High-voltage fuses stand upright in two spring clips, which grip them but don't fix their height. A stop at each end keeps the fuse from sliding out.

Measured from the M8 bolt that holds the clip on a flat bar 25 mm wide:

- The stop lies between bar and clip, under the same bolt.
- The clip's base reaches from 29 mm on one side to 11 mm on the side of the fuse's end.
- The fuse's end face is 11 mm from the bolt's axis. Its cap is 55 mm in diameter, with its axis 40 mm above the clip's seat.
- The fuse weighs 1.9 kg; allow twice that for jolts.
- Up to 10 A flows from bar to clip through the stop.
- The fuse is pulled out away from the bar by hand.
- Damp air, -45 to +40 °C.
- 2,400 are needed a year.

An L of 2 mm S235 does this with one bend. Its foot is as wide as the bar and runs back under the whole clip. One 9 mm hole takes the clip's own bolt.

The upright's inner face is 14 mm from the bolt, which leaves 3 mm between it and the fuse's end. With a stop at both ends, a fuse goes in freely and can shift by only 6 mm, which still leaves at least 37 mm of each 40 mm clip on its cap.

The clip needs that distance to lie flat: the bend's inside radius of 2 mm starts 12 mm from the bolt, 1 mm beyond the clip's base. With the upright 2 mm nearer, the base would run 1 mm onto the bend, where it is already 2 - √(2² - 1²) = 0.27 mm high.

The upright ends 40 mm above the bar, 2 mm short of the fuse's axis, and so backs 25 mm of the cap's end face. If 38 N acts at its tip, the bend sees 38 × 38 / (25 × 2² / 6) = 87 MPa, well within S235.

Steel conducts poorly beside copper, but 10 A through a 2 mm plate is a light duty. Zinc plating protects the contact faces from rust.

CAD program (CadQuery, mm):

```python
"""Fuse stop."""

import cadquery as cq

CLEAR = {5: 5.5, 6: 6.6, 8: 9, 10: 11, 12: 13.5}
POST_SPAN = 390
LINK_W = 25
FUSE_L = 412
CLIP_X = (-29, 11)
CLIP_AXIS = 40
STOP_T = 2


def make_fuse_stop():
    # 3 mm beyond the fuse's end, so that the bend starts clear of the clip
    reach = (FUSE_L - POST_SPAN) / 2 + 3 + STOP_T
    stop = (
        cq.Workplane("XZ")
        .polyline(
            [
                (CLIP_X[0], 0),
                (reach, 0),
                (reach, CLIP_AXIS),
                (reach - STOP_T, CLIP_AXIS),
                (reach - STOP_T, STOP_T),
                (CLIP_X[0], STOP_T),
            ]
        )
        .close()
        .extrude(LINK_W / 2, both=True)
    )
    # inside radius is one thickness
    stop = (
        stop.edges("|Y")
        .edges(cq.selectors.NearestToPointSelector((reach - STOP_T, 0, STOP_T)))
        .fillet(STOP_T)
    )
    stop = (
        stop.edges("|Y")
        .edges(cq.selectors.NearestToPointSelector((reach, 0, 0)))
        .fillet(2 * STOP_T)
    )
    return stop.cut(cq.Workplane("XY").circle(CLEAR[8] / 2).extrude(STOP_T))


result = make_fuse_stop()
```
